- Two of these hang from a fixed plate and guide a lifting frame, which moves 15 mm up and down. Datum: the plate's underside; the axis is vertical.
- Plate: 10 thick, with a Ø11 hole on the axis, its mouth countersunk to Ø12.4. Round it are four Ø4.5 holes on Ø21, counterbored 4.4 deep from above.
- Hard steel rollers and two rubber wipers run on Ø25. They touch it from 13.7 to 74 below the datum.
- The frame leaves a well of Ø42 free, down to 12 below the datum.
- Load: a tipping moment of 35 N m; contact pressure under the rollers about 1,800 MPa.
- Clean loading room, greased, up to 60 °C.
- 240 a year.

The rollers decide the material. At 1,800 MPa the track must be hard and still resist rust, so the shaft is 440C, turned, hardened to 58 HRC and ground to Ø25.

A head of Ø40 x 10 fits the well with 1 all round and stops 2 short of the frame. It moves the edge over which the shaft would tip from 12.5 to 20 from the axis. Four M4 threads, 7.5 deep, take the plate's screws, and a spigot of Ø10.96 locates the shaft.

Behind the head a 2.5 wide undercut lets the grinding wheel run out. It ends 12.5 below the datum, before the upper wiper's 13.7. Its Ø24.2 sees 35,000 / 1,391 mm³ = 25 MPa.

The shaft reaches 76 below the datum, with a 1 mm chamfer, so the full diameter ends at 75, just past the lower wiper's last contact. Centre holes at both ends hold it for grinding. In a plain bore a centre would bear only on the sharp rim, so each hole has a 60° cone, Ø5.3 at the mouth on top and Ø8.5 at the bottom. The centres' points reach in 4.6 and 7.4, and bores 4 and 5 deep would stop them 0.6 and 2.4 short, so the bores are Ø2.5 x 5.5 and Ø4 x 9.

The model, in CadQuery:

```python
"""Guide shaft."""

import cadquery as cq

PITCH = {2: 0.4, 3: 0.5, 4: 0.7, 5: 0.8, 6: 1, 8: 1.25}
UNDERCUT, UNDERCUT_W, UNDERCUT_R = 0.4, 2.5, 1  # the grinding wheel's run-out at a shoulder
PLAY = 0.04
PLATE_T = 10
GUIDE_D, GUIDE_L, GUIDE_HEAD_D, GUIDE_HEAD_H, GUIDE_SPIGOT, GUIDE_PCD = 25, 76, 40, 10, 11, 21
GUIDE_TAP = 7.5
GUIDE_CENTRES = [(2.5, 5.3, 60, 5.5), (4, 8.5, 60, 9)]  # centre holes: bore, mouth, the cone's angle and the bore's depth, top and bottom


def tap(body, d, depth):
    """A blind thread at each of the four places, its core hole two pitches deeper."""
    return (
        body.copyWorkplane(cq.Workplane("XY"))
        .polarArray(GUIDE_PCD / 2, 0, 360, 4)
        .hole(d, depth)
        .polarArray(GUIDE_PCD / 2, 0, 360, 4)
        .hole(d - PITCH[d], depth + 2 * PITCH[d])
    )


def undercut(r, z):
    """From a ground seat up to its shoulder; the last two corners are rounded."""
    return [(r, z - UNDERCUT_W), (r - UNDERCUT, z - UNDERCUT_W + UNDERCUT), (r - UNDERCUT, z)]


def corner(x, y):
    """Selects the sketch's corner nearest to the point."""
    return cq.selectors.NearestToPointSelector((x, y, 0))


r, head, spigot = GUIDE_D / 2, GUIDE_HEAD_D / 2, (GUIDE_SPIGOT - PLAY) / 2
relief = undercut(r, -GUIDE_HEAD_H)

half = (
    cq.Sketch()
    .polygon([
        (0, -GUIDE_L), (r - 1, -GUIDE_L), (r, 1 - GUIDE_L), *relief,
        (head, -GUIDE_HEAD_H), (head, 0),  # head
        (spigot, 0), (spigot, PLATE_T - 0.5), (spigot - 0.5, PLATE_T), (0, PLATE_T),
        (0, -GUIDE_L),
    ])
    .vertices(corner(*relief[1]) + corner(*relief[2]))
    .fillet(UNDERCUT_R)
    .reset()
    .vertices(corner(spigot, 0))
    .fillet(0.6)
    .reset()
)

shaft = cq.Workplane("XZ").placeSketch(half).revolve(360, (0, 0, 0), (0, 1, 0))
for end, centre in zip((">Z", "<Z"), GUIDE_CENTRES):
    shaft = shaft.faces(end).workplane().cskHole(*centre)
shaft = tap(shaft, 4, GUIDE_TAP)

result = shaft
```
